On our pouch sealer the filled cell lies just in front of a bar at up to 250 °C. We need a screen that keeps the cell's body and the operator's fingers off the bar's front face.

Heights are from the deck, distances forward from that face. The bar is 240 mm long and stands from 41 to 75 mm up. Its top 3 mm is the sealing land, 204 mm long, and the pouch's film runs forward from there, falling at 15°. The film must not be lifted or scratched. Below the bar is an aluminium pedestal whose top is 31 mm up and 200 mm long; it is free for mounting from the bar's face to 15 mm forward, and is cool enough to take heat away. The cell shelf begins 5.5 mm forward; its side legs, 220 mm apart, come as near as 4 mm at 65 mm up, and 13 mm at the height of the pedestal's top.

The screen carries no load. It sees vacuum, and electrolyte is wiped off daily. 120 a year.

There are 5.5 mm between bar and shelf, so the screen is a thin sheet angle: 1 mm aluminium, laser cut and bent once. It stands 2 mm off the bar and touches it nowhere. It is left bright to reflect heat.

The upright is 42.5 mm high and ends 1.5 mm below the land's face, so the film passes over it. It is 240 mm long, like the bar: at the land's 204 mm, 18 mm of the bar would stay bare at each end, and fingers could be burnt there. It passes the shelf's side legs with 1 mm to spare. The foot is only 204 mm long, as a longer one would hit those legs, so the upright has its full length from 10 mm above the pedestal upward, where the bar begins. Corners are rounded 3 mm and the edges brushed, so that no burr marks the pouch.

The 13 mm foot lies on the pedestal under three M3 screws and drains the heat. About 26 W crosses the air gap: 0.035 × 0.0078 × 190 / 0.002. Over a mean path of 26 mm this warms the top edge by 26 × 0.026 / (138 × 0.000204) = 24 K above the foot, an estimate still to be tested. The upright's ends are warmed by at least 4 K more, as their heat must first flow sideways to reach the foot: 2 × 0.009 / (138 × 0.0000325). That too must be tested. Stainless conducts about a ninth as well and would run far hotter.

CAD program (CadQuery, mm):

```python
"""Heat shield. Keeps the cell's body and the fingers off the lower bar's front; its foot leads the heat away into pedestal and deck.

The origin is the bend's outer corner at mid-length, 31 above the deck and 2 forward of the bar's face; forward is -Y, up is +Z.
"""

import cadquery as cq

CLEAR = {3: 3.4, 4: 4.5, 5: 5.5, 6: 6.6, 8: 9}  # ISO 273, medium
BAR_L = 240
BAR_H = 34
LAND_L = 204
INSULATOR_T = 10
SHIELD_T = 1
SHIELD_FOOT = 13
SHIELD_SET = 1.5
SHIELD_SCREWS = [(k * 62, -8) for k in (-1, 0, 1)]


def bent_angle(a, b, t):
    """The section of a sheet angle, bent at a radius of one thickness; its outer corner is the origin."""
    return (
        cq.Workplane("YZ")
        .moveTo(-a, 0)
        .lineTo(-2 * t, 0)
        .tangentArcPoint((0, 2 * t), relative=False)
        .lineTo(0, b)
        .lineTo(-t, b)
        .lineTo(-t, 2 * t)
        .tangentArcPoint((-2 * t, t), relative=False)
        .lineTo(-a, t)
        .close()
    )


# The upright covers the whole bar; below the bar the sheet is only as long as the land, so that the foot clears the shelf's legs
beside_foot = (
    cq.Workplane("XY")
    .pushPoints([(-BAR_L / 2, 0), (BAR_L / 2, 0)])
    .rect(BAR_L - LAND_L, 3 * SHIELD_FOOT)
    .extrude(INSULATOR_T)
)
shield = (
    bent_angle(SHIELD_FOOT, INSULATOR_T + BAR_H - SHIELD_SET, SHIELD_T)
    .extrude(BAR_L / 2, both=True)
    .cut(beside_foot)
    .edges("(|Y and (<X or >X)) or (|Z and <Y)")
    .fillet(3)
)
screw_holes = cq.Workplane("XY").pushPoints(SHIELD_SCREWS).circle(CLEAR[3] / 2).extrude(SHIELD_T)
shield = shield.cut(screw_holes)

result = shield
```
